A small slip ring has to sit centred in the much wider bore of a gimbal motor's shaft and turn with it, at up to 330 rpm. Design the part between them. Distances run forward from a shoulder in the shaft.

- Shaft: 22 mm bore ahead of the shoulder; 24.25 mm behind it.
- A threaded holder presses forward from behind; its face stops at -1.5 mm.
- Slip ring: 12.5 mm across and 24 mm long, from -1.5 mm, put in from behind. Its 8.8 mm nose reaches forward to 29.2 mm, with twelve leads.
- A flat bar engages a slot in the nose and turns the slip ring. It lies at 28.7 mm, on two M2 screws 12 mm apart, which enter 3.2 mm.
- The whole must come out rearward for service.
- Load: brush friction only. Up to 80 °C.

Yearly number: 800.

The load is slight, so this is a matter of centring and clamping. The adapter is a spool of 6061, turned from bar and bored from behind.

Two lands of 21.96 mm centre it in the shaft. Between them it is necked to 16 mm, which saves about 9 g and leaves 1.7 mm of wall. At the rear a collar, 24 mm across and 1.5 mm thick, is caught between shoulder and holder, so the adapter needs no screws of its own and comes out rearward.

The bore is 12.6 mm and gives the slip ring 0.2 mm of end play, so that clamping doesn't squeeze it. In front is a 6 mm end wall with a 9 mm opening for the nose. The wall is that thick to take the bar's M2 threads; their drilled holes are about 5 mm deep and stay closed. Only 0.5 mm of metal separates each thread from the opening, enough for brush friction.

CAD program (OpenSCAD, mm):

```openscad
// Slip ring adapter, built about Z with +Z forward. The shaft's shoulder lies at z = 11.8 (SOCKET_TOP), so z is the brief's distance plus 11.8.

$fn = 96;
eps = 0.01;

PITCH = 0.4;
DRILL_POINT = 118;
EDGE = 0.2;
LEAD_IN = 0.5;
SLIP = 0.04;
LENGTH = 46;
BOSS_TOP = LENGTH + 3;
HUB_TOP = BOSS_TOP + 2;
HUB_BORE = 22;
REGISTER_FLOOR = HUB_TOP - 0.5;
SOCKET_TOP = 11.8;
FLOOR = REGISTER_FLOOR - 10;
OPENING_D = 9;
BAR_PCD = 12;
BAR_M = 2;
BAR_TAP = 3.9;
BAR_DRILL = 4.6;
CAPSULE_D = 12.5;
COLLAR_D = 24;
ADAPTER_NECK_D = 16;
ADAPTER_ROOM = 34.5;
HOLDER_TOP = 10.3;

// A corner is [diameter, z] or [diameter, z, chamfer].
function point(corner) = [corner[0] / 2, corner[1]];

function toward(a, b, distance) = a + (b - a) * distance / norm(b - a);

// The corners of a closed section, with each chamfer opened into its two ends.
function chamfered(corners) =
    let (n = len(corners))
    [for (k = [0 : n - 1])
        let (c = corners[k], p = point(c))
        each len(c) < 3
            ? [p]
            : [for (j = [k + n - 1, k + 1]) toward(p, point(corners[j % n]), c[2])]];

function drill_cone(d) = d / 2 / tan(DRILL_POINT / 2);

module turned(corners) {
    rotate_extrude() polygon(chamfered(corners));
}

module band(bore, outside, z0, z1) {
    turned([[bore, z0], [outside, z0], [outside, z1], [bore, z1]]);
}

// A tapped hole from z = 0 downward, with its tap drill running on to a point.
module blind_thread(m, tapped, drilled) {
    core = m - PITCH;
    turned([[0, eps], [m, eps], [m, -tapped], [core, -tapped],
            [core, -drilled], [0, -drilled - drill_cone(core)]]);
}

CAPSULE_BORE = CAPSULE_D + 0.1;
ADAPTER = [
    [OPENING_D, FLOOR, EDGE],
    [HUB_BORE - SLIP, FLOOR, 0.3],
    [HUB_BORE - SLIP, SOCKET_TOP],
    [COLLAR_D, SOCKET_TOP, EDGE],
    [COLLAR_D, HOLDER_TOP, EDGE],
    [CAPSULE_BORE, HOLDER_TOP, LEAD_IN],
    [CAPSULE_BORE, ADAPTER_ROOM],
    [OPENING_D, ADAPTER_ROOM, 0.3]
];
ADAPTER_NECK = [SOCKET_TOP + 3, ADAPTER_ROOM - 1.5];

module adapter() {
    difference() {
        turned(ADAPTER);
        band(ADAPTER_NECK_D, HUB_BORE, ADAPTER_NECK[0], ADAPTER_NECK[1]);
        for (angle = [0, 180])
            rotate(angle)
                translate([BAR_PCD / 2, 0, FLOOR])
                    blind_thread(BAR_M, BAR_TAP, BAR_DRILL);
    }
}

adapter();
```
